- Closes the lift gearbox of a sewer crawler, and holds the rear pivot of the link that keeps the camera level.
- Datum: the lift shaft's axis, at the crawler's middle.
- Gearbox top: 26.5 above the axis, 60 long (30 each way), 52 wide. Its opening spans 25.5 each way along the crawler, and −16 to 17 across, with a sealing cord round it. M3 threads at −23, 0 and 24 along, ±22.7 across.
- Link pivot: 45 above and 2 ahead of the axis. An M6 shoulder screw, threaded for 9 mm, enters sideways; its shoulder seats 3.4 from the middle. The link is 4 thick, on the middle.
- The link pulls up to 0.8 kN, at 2° to 57° above level.
- The arm's roof passes 52.5 above the axis.
- Under 5 m of sewage. 150 needed yearly.

The cap must seal the gearbox and also stand up to a sideways pull above it. I mill plate and upright from one piece of 6061, so no bracket screw has to pass through the sealed plate.

The plate is 4 mm thick and 60 × 54 mm, with six countersunk M3 screws outside the cord. The upright is 14 mm long and 9.6 mm thick, enough for the full M6 thread. Its top is rounded about the pivot and ends 52 mm above the shaft, 0.5 mm under the arm's roof.

The pivot lies 14.5 mm above the plate. If the whole 0.8 kN pulled level, the foot would bend at 800 × 14.5 / 314 = 37 MPa. The link also runs 8.2 mm beside the upright's middle, which adds at most 31 MPa. Both together stay far below the 275 MPa yield.

The plate works harder than the upright, because it carries the foot over the gearbox's opening. At 57° the link lifts with 671 N, half of it to each row of screws. The farther row is 26.1 mm from the foot. A strip of plate only as wide as the upright, 14 mm, would bend there at 336 × 26.1 / 37.3 = 235 MPa. The level part of the pull bends the plate lengthwise, by less. The plate on both sides of the strip shares the load, so it holds, but the plate and not the upright sets the limit.

CAD program (build123d, mm):

```python
"""Gear cap."""

from functools import cache
from build123d import *

X, Y, Z = Vector(1, 0, 0), Vector(0, 1, 0), Vector(0, 0, 1)
SIDES = (-1, 1)  # left, right
CLEAR = {1.6: 1.8, 2: 2.4, 2.5: 2.9, 3: 3.4, 4: 4.5, 5: 5.5, 6: 6.6}
TAIL = 258
LIFT_X = 288
LIFT_Z = 82.5
LINK_UP = (-2, 45)
LINK_T = 4
PIVOT_PLAY = 0.4
HORN_Y, HORN_R = (LINK_T / 2 + 1 + PIVOT_PLAY, 13), 7
GEARBOX_Y = 26
GEARBOX_TOP = 109
GEARBOX_REAR = 318
CAP_T = 4
CAP_SCREWS = [(x, s * 22.7) for x in (265, 288, 312) for s in SIDES]


def on(at, z, x=None):
    """The place with its origin at a point and its z along a direction."""
    return Location(Plane(origin=at, z_dir=z, x_dir=x))


def drill(points, out, d, depth, lead=0.0):
    """Holes that open toward out, with a 45 degree lead-in."""
    with Locations(*[on(p, out) for p in points]):
        Cylinder(d / 2, depth, align=(Align.CENTER, Align.CENTER, Align.MAX), mode=Mode.SUBTRACT)
        if lead:
            Cone(d / 2, d / 2 + lead, lead, align=(Align.CENTER, Align.CENTER, Align.MAX), mode=Mode.SUBTRACT)


def sink(points, out, d, depth):
    """Clearance holes, countersunk for ISO 10642."""
    drill(points, out, CLEAR[d], depth, lead=1.12 * d - CLEAR[d] / 2)


def outline(corners):
    """A flat face from (x, y, corner radius)."""
    with BuildSketch() as shape:
        with BuildLine():
            Polyline(*[c[:2] for c in corners], close=True)
        make_face()
        for x, y, r in (c for c in corners if len(c) > 2 and c[2]):
            fillet(shape.vertices().sort_by_distance((x, y, 0))[0], r)
    return shape.sketch


def pad(shape, plane, start, end, mode=Mode.ADD):
    """Extrudes a flat shape between two levels of a plane."""
    extrude(plane.offset(start) * shape, end - start, dir=plane.z_dir, mode=mode)


def panel(x0, x1, y0, y1, r=0):
    return outline([(x0, y0, r), (x1, y0, r), (x1, y1, r), (x0, y1, r)])


SIDE_VIEW = Plane(origin=(0, 0, 0), x_dir=X, z_dir=-Y)  # draws (x, z); its levels are -y


@cache
def make_gear_cap():
    """Closes the gearbox and carries the rear pivot of the levelling link.

    x points to the rear, y to the right, z up; the lift shaft's axis is at x = 288, z = 82.5, and the crawler's middle at y = 0.
    """
    x, z = LIFT_X + LINK_UP[0], LIFT_Z + LINK_UP[1]
    top = GEARBOX_TOP + CAP_T
    with BuildPart() as part:
        pad(panel(TAIL, GEARBOX_REAR, -GEARBOX_Y - 1, GEARBOX_Y + 1, 5), Plane.XY, GEARBOX_TOP, top)
        pad(outline([(x - HORN_R, top), (x + HORN_R, top), (x + HORN_R, z + HORN_R, HORN_R - 0.1), (x - HORN_R, z + HORN_R, HORN_R - 0.1)]), SIDE_VIEW, -HORN_Y[1], -HORN_Y[0])
        drill([(x, HORN_Y[0], z)], -Y, 6, 10)
        sink([(u, y, top) for u, y in CAP_SCREWS], Z, 3, CAP_T)
    return part.part


result = make_gear_cap()
```
